- What it does: anchors the wire ends at the top of a wound reactor coil, so they stay put while they are bent and connected.
- Datum: coil axis at the coil's top face; z up, y to the rear.
- It lies on a taped coil of 38.3 x 41.8 mm with corners of 9.4 mm radius, 45.5 mm high.
- The finish of the winding, a 2.36 x 2 mm wire, comes out at the front at x = 2 mm, z = -2 mm, and must not be covered.
- The next coil's axis is 50 mm away in x; keep at least 8 mm of air between the coils for cooling.
- The coil is still on its winding spindle at this stage.
- Up to 120 °C, dry.
- Quantity: 30,000 a year.

Adhesive polyester tape needs no fastening and can be wound on the spindle where the coil already sits. A band 12 mm high covers the top quarter of the coil, where the wire ends are, and leaves the rest free of extra insulation that would hold heat.

Several laps build up to 0.6 mm. The band is then 39.5 mm wide, which leaves 10.5 mm of air to the next one.

At the front the laps part in a vee, 14 mm wide at the top and 7 mm deep, centred on x = 2 mm. The finish comes out there, and the tape grips the coil on both sides of it.

The part in FreeCAD (millimetres):

```python
"""Lead tape. The origin is on the coil's axis at half the coil's height, 22.75 mm below its top face."""

import FreeCAD as App
import Part
from FreeCAD import Vector

COIL_W, COIL_D, COIL_H, COIL_R = 37.5, 41, 45.5, 9
BAND_T, BAND_H = 0.6, 12  # more laps of tape hold the ends of the wire down
TAPE = 0.4
PARTING_W, PARTING_H = 14, 7
LEAD_X = 2


def coil_block(over=0):
    width, depth = COIL_W + 2 * over, COIL_D + 2 * over
    block = Part.makeBox(width, depth, BAND_H, Vector(-width / 2, -depth / 2, COIL_H / 2 - BAND_H))
    corners = [e for e in block.Edges if e.BoundBox.ZLength > BAND_H / 2]
    return block.makeFillet(COIL_R + over, corners)


def tape_parting():
    """The laps of tape part in a vee at the front, where the finish of the winding comes out."""
    top = COIL_H / 2
    vee = Part.makePolygon([
        Vector(LEAD_X - PARTING_W / 2, 0, top),
        Vector(LEAD_X, 0, top - PARTING_H),
        Vector(LEAD_X + PARTING_W / 2, 0, top),
        Vector(LEAD_X - PARTING_W / 2, 0, top),
    ])
    return Part.Face(vee).extrude(Vector(0, -COIL_D, 0))


outside, inside, parting = coil_block(TAPE + BAND_T), coil_block(TAPE), tape_parting()
tape = outside.cut(inside).cut(parting)

result = tape.removeSplitter()
Part.show(result)
```
